- What it does: holds the two side plates of a rail trolley apart and square. Two are used in each trolley, 170 mm either side of a central cross member that carries the hanging load.
- Plates: 15 mm thick, inner faces 236 mm apart, bored 40 mm.
- Outside each plate sits a loose sleeve, 54 mm across, 28 mm long, bored 40 mm.
- Above: the rail's underside is 60 mm over the bolt's axis.
- Beyond each plate's outer face, 110 mm are free.
- Load: the wheels stand inboard of the plates. Up to 18 kN a side, 81 mm from the plate's middle, tries to swing each plate; two tie bolts and the cross member resist it.
- The trolley must come apart for service.
- Outdoors, wet; 48 pieces a year.

The plates must stay 236 mm apart and must not lean. One turned bar does both: a 64 mm body exactly 236 mm long, with square shoulders that the plates are clamped against.

The swinging moment is 18 × 81 = 1,460 N m a side, about 490 for each of the three ties. In the body that is 490,000 / (π × 64³ / 32) = 19 MPa, so C45 is ample. The body's radius of 32 mm leaves 28 mm under the rail.

Each end steps down to a seat just under 40 mm, 30 mm long. It passes through the plate and 15 mm into the sleeve, and so centres both. An undercut and 74 mm of M36 thread follow. From the plate's outer face the end measures 97 mm: 28 for the sleeve, 62 for a nut and a lock nut, and 7 to spare.

Both ends are alike, so either side plate can come off first.

CAD program (CadQuery, mm):

```python
"""Tie bolt."""

import cadquery as cq

GAUGE = 236
TIE_SEAT_D = 40
TIE_END = [(36, 74), (30.5, 8), (TIE_SEAT_D - 0.15, 30)]
EDGE = 2

(thread_d, thread_l), (groove_d, groove_l), (seat_d, seat_l) = TIE_END
body_d = 64
groove_z = thread_l
seat_z = groove_z + groove_l
body_z = seat_z + seat_l
length = 2 * body_z + GAUGE
seat_edge = (seat_d - thread_d) / 4

# Ends and shoulders have lead-in chamfers; grooves stay square.
end = [
    (thread_d / 2 - EDGE, 0),
    (thread_d / 2, EDGE),
    (thread_d / 2, groove_z),
    (groove_d / 2, groove_z),
    (groove_d / 2, seat_z),
    (seat_d / 2 - seat_edge, seat_z),
    (seat_d / 2, seat_z + seat_edge),
    (seat_d / 2, body_z),
    (body_d / 2 - EDGE, body_z),
    (body_d / 2, body_z + EDGE),
]
other_end = [(r, length - z) for r, z in reversed(end)]

result = (
    cq.Workplane("XZ")
    .polyline([(0, 0)] + end + other_end + [(0, length)])
    .close()
    .revolve(360, (0, 0, 0), (0, 1, 0))
)
```
